- Left-hand grip of one-handed pruning shears, for bare or gloved hands, outdoors. One per pair, 200,000 pairs a year.
- Datum: pivot at (0, 0), y toward the tips, z toward the front.
- It holds a steel tang, z = -3 to 0, from y = -23 to -134, with two notches on its inner edge. A tongue of the tang, 5 mm wide, points along +x at y = -44 and ends at x = 2.
- Return spring: 14 mm outside, 12 mm inside, axis along x at y = -44, z = 0. Its end rests at x = -5.25 with 9 to 18 N, and its far end swings away by 35°.
- The opposite handle's stop, 11 mm across, comes to x = 3.92 on the spring's axis when the shears are squeezed shut, and pushes with 680 N.
- A latch 1.5 mm thick, lying on z = 0, comes to rest on this part at (-16.7, -24).
- The hand squeezes with 300 N at y = -100.

The grip has to spread 300 N over the palm and pass it to a thin tang. Polypropylene moulded straight round the steel does both without a fastener; it fills the tang's notches, so it can't slide off.

The body is about 12 mm thick and tapers to 10 mm at the tail, centred on the tang. It swells to nearly 19 mm round the spring, which needs a 14.6 mm pocket.

Inside the pocket a peg, 11.6 mm at the root and 11 mm at the tip, keeps the spring in place and serves as the closing stop. It surrounds the steel tongue, which stiffens it, and its end is tilted by 0.75° so that the two stops meet flat. A slot beside the tongue thins the plastic behind the pocket's floor.

Pocket and peg are shaped by a side core. The 2 mm hole near the tail is left by pins that steady the tang in the mould. The top edge is straight, and the latch stops on it.

CAD program (FreeCAD, mm):

```python
"""Blade handle."""

from math import cos, exp, radians, sin, tan

import FreeCAD as App
import Part
from FreeCAD import Vector


SQUEEZE = 1.5
BLADE_T = 3
SPRING_X = 4.5
SPRING_Y = -44
SPRING_L = 19.5
POCKET_D, PEG_ROOT_D, PEG_TIP_D, PEG_R = 14.6, 11.6, 11, 0.4  # the pegs are the closing stop
TONGUE_W, TONGUE_COVER = 5, 2.5  # a tongue of each tang stiffens its peg
CORE_W, CORE_T, CORE_Z, CORE_DEPTH = 7.8, 2.4, 2.2, 6  # a slot beside the tongue thins the wall behind the pocket's floor


def tongue(side, root):
    """The corners of the tongue of the left (-1) or right (1) tang, whose edge lies at x = root."""
    tip, half = SPRING_X + side * TONGUE_COVER, side * TONGUE_W / 2
    return [(x, SPRING_Y + y, 1.8) for x, y in ((root, half), (tip, half), (tip, -half), (root, -half))]


BLADE_TANG = [(-16.8, -23.8, 0.8), (-20, -38, 30), (-16.2, -63, 60), (-18.8, -99, 100), (-24.6, -120.5, 40), (-30.2, -131.3, 2), (-26, -134.3, 2),
              (-19.8, -125.2, 20), (-15.8, -115, 2), (-17, -112, 2), (-14.3, -110, 2), (-11.8, -101.5, 2), (-13.2, -98.5, 2), (-10.8, -96, 2),
              (-7.3, -62, 60), *tongue(-1, -7.3), (-7.3, -36, 2), (-4.1, -34.6, 2), (-4.1, -31, 2)]
BLADE = [(-15.6, -16.8, 0), (-19.7, -22.8, 0.5), *BLADE_TANG, (14.2, -8, 0)]  # as far as the handle reaches
GRIP_T, TAIL_T, TAIL_Y = 12, 9.6, -145  # about the middle of each tang
SEAT_T, SWELL_X, SWELL_Y = 17.3, 15, 7  # the crowns swell over the spring's pocket and fade within these distances
DRAFT, CREASE = 1, 78  # a flank turns through CREASE degrees from the rim to the crown
BLADE_GRIP = [(-3.5, -30.3, -4.3, -31.4), (-1.5, -31.3, -2.6, -32.4), (0.7, -33.7, -0.8, -34.3), (0.8, -38, -0.5, -38), (0.8, -45, -0.5, -43),
              (0.8, -50.5, -0.7, -46), (0.5, -53, -2.5, -47.5), (-3, -54, -7, -49.5), (-3.8, -57, -10, -54), (-4.2, -65, -10.3, -65),
              (-5.2, -78, -11.3, -78), (-8, -98, -14.3, -97), (-11.5, -113, -18, -111), (-15.5, -124.5, -22, -122), (-21.5, -134.5, -26, -130),
              (-28, -137.3, -28.8, -133.5), (-32.6, -137.7, -30.3, -134.9), (-34.3, -136, -31.3, -134.3), (-33.6, -134.3, -30.9, -133),
              (-31.5, -130.5, -29, -129.5), (-28.3, -123, -25.3, -122.5), (-25, -111, -21, -111), (-22, -97, -17.7, -97), (-21.3, -80, -16.8, -80),
              (-19, -65, -15.8, -65), (-20.7, -57.5, -17.2, -57.5), (-21.9, -52.5, -18.1, -52.5), (-22.6, -49, -18.6, -49), (-23.1, -46, -19, -46),
              (-23.7, -42, -19.4, -42), (-23.4, -33, -19.2, -34), (-20.3, -24.7, -18.1, -27), (-19, -23, -17.6, -25.7), (-17.5, -23.7, -17, -25.4)]
STEADY_D = 2
BLADE_STEADY = (-23.9, -123.6)


def outline(corners):
    """A face within corners (x, y, radius)."""
    bends = []
    for i, (x, y, radius) in enumerate(corners):
        corner = Vector(x, y, 0)
        if not radius:
            bends.append([corner])
            continue
        back = (Vector(*corners[i - 1][:2]) - corner).normalize()
        ahead = (Vector(*corners[(i + 1) % len(corners)][:2]) - corner).normalize()
        half = back.getAngle(ahead) / 2
        start = corner + back * (radius / tan(half))
        middle = corner + (back + ahead).normalize() * (radius / sin(half) - radius)
        end = corner + ahead * (radius / tan(half))
        bends.append([start, middle, end])
    edges = []
    for i, bend in enumerate(bends):
        edges.append(Part.makeLine(bends[i - 1][-1], bend[0]))
        if len(bend) == 3:
            edges.append(Part.Arc(*bend).toShape())
    return Part.Face(Part.Wire(edges))


def turned(corners):
    """A solid about z from the corners (r, z, radius) of its half section."""
    solid = outline(corners).revolve(Vector(0, 0, 0), Vector(0, 1, 0), 360)
    return solid.rotated(Vector(0, 0, 0), Vector(1, 0, 0), 90)


def crown_height(x, y, side, middle):
    """z of a handle's front (1) or back (-1) crown."""
    plain = middle + side * (GRIP_T + (TAIL_T - GRIP_T) * ((y - SPRING_Y) / (TAIL_Y - SPRING_Y)) ** 2) / 2
    swell = exp(((SPRING_L / 2) ** 2 - (x - SPRING_X) ** 2) / SWELL_X ** 2 - ((y - SPRING_Y) / SWELL_Y) ** 2)
    return plain + (side * SEAT_T / 2 - plain) * swell


def b_spline(poles):
    """The clamped cubic B-spline of these poles, with uniform knots."""
    spans = len(poles) - 3
    knots = [float(t) for t in range(spans + 1)]
    curve = Part.BSplineCurve()
    curve.buildFromPolesMultsKnots(poles, [4] + [1] * (spans - 1) + [4], knots, False, 3)
    return curve


def grip(rows, middle):
    """A handle's body: its flanks round over from the rim to a crown on each side, which is straight across."""
    half, crease, faces = len(rows) // 2, radians(CREASE), []
    for side in (-1, 1):
        sections = []
        for step in range(5):
            inward, rise = (1 - cos(crease * step / 4)) / (1 - cos(crease)), sin(crease * step / 4) / sin(crease)
            points = [Vector(*r[:2]) * (1 - inward) + Vector(*r[2:]) * inward
                      + Vector(0, 0, rise * crown_height(*r[2:], side, middle)) for r in rows]
            tail = (points[half - 1] + points[half]) * 0.5
            inner, outer = (b_spline([*way[:half], tail]) for way in (points, points[::-1]))
            sections.append(Part.Wire([inner.toShape(), outer.toShape(), Part.makeLine(points[-1], points[0])]))
        faces += [*Part.makeLoft(sections, False, False, False, 8).Faces, inner.makeRuledSurface(outer).toShape()]
    skin = Part.Compound(faces)
    skin.sewShape()
    return Part.makeSolid(skin.Shells[0])


def on_floor(part):
    """Lay a turned part along x, from the floor of the spring's pocket toward the other handle."""
    return part.rotated(Vector(0, 0, 0), Vector(0, 1, 0), 90).translated(Vector(SPRING_X - SPRING_L / 2, SPRING_Y, 0))


def slot_core(depth):
    """The drafted slot, from z = 0 up to its rounded end, long in y."""
    straight, wide = (CORE_W - CORE_T) / 2, CORE_T / 2
    narrow = wide - depth * tan(radians(DRAFT / 2))
    section = Part.makePolygon([Vector(-wide, -straight, 0), Vector(wide, -straight, 0), Vector(narrow, -straight, depth),
                                Vector(-narrow, -straight, depth), Vector(-wide, -straight, 0)])
    middle = Part.Face(section).extrude(Vector(0, 2 * straight, 0))
    end = Part.makeCone(wide, narrow, depth, Vector(0, straight, 0), Vector(0, 0, 1), 180)
    slot = middle.multiFuse([end, end.rotated(Vector(0, 0, 0), Vector(0, 0, 1), 180)]).removeSplitter()
    return slot.makeFillet(CORE_T / 4, [e for e in slot.Edges if e.BoundBox.ZMin > depth / 2])


def spring_seat():
    """The pocket, run out toward the other handle, the slot behind it, and its peg."""
    reach, half, lean = 3 * SPRING_L, SPRING_L / 2, -SQUEEZE / 2
    pocket = on_floor(turned([(0, 0, 0), (POCKET_D / 2, 0, 0.3), (POCKET_D / 2 + reach * tan(radians(DRAFT)), reach, 0), (0, reach, 0)]))
    post = on_floor(turned([(0, 0, 0), (PEG_ROOT_D / 2 + PEG_R, 0, 0), (PEG_ROOT_D / 2, PEG_R / 2, PEG_R), (PEG_TIP_D / 2, half, 0), (0, half, 0)]))
    beyond = Part.makeBox(20, 200, 200, Vector(SPRING_X, -100, -100))
    post = post.cut(beyond.rotated(Vector(0, 0, 0), Vector(0, 0, 1), lean))  # squeezed shut, the two tips meet flat
    core = slot_core(half + CORE_DEPTH).rotated(Vector(0, 0, 0), Vector(0, 1, 0), -90).translated(Vector(SPRING_X, SPRING_Y, CORE_Z))
    tip = max(post.Faces, key=lambda face: face.CenterOfMass.x)
    peg = post.makeFillet(PEG_R, tip.Edges)
    return pocket, core, peg


def core_pins(at, d):
    """A drafted hole from each side, narrowest at the parting."""
    length = SEAT_T / 2
    pin = turned([(0, -length, 0), (d / 2 + length * tan(radians(DRAFT)), -length, 0), (d / 2, 0, 0),
                  (d / 2 + length * tan(radians(DRAFT)), length, 0), (0, length, 0)])
    return pin.translated(Vector(*at, 0))


plate = outline(BLADE).extrude(Vector(0, 0, -BLADE_T))
body = grip(BLADE_GRIP, -BLADE_T / 2).cut(core_pins(BLADE_STEADY, STEADY_D))

pocket, core, peg = spring_seat()
result = body.cut(pocket).fuse(peg).cut(core).cut(plate)
Part.show(result)
```
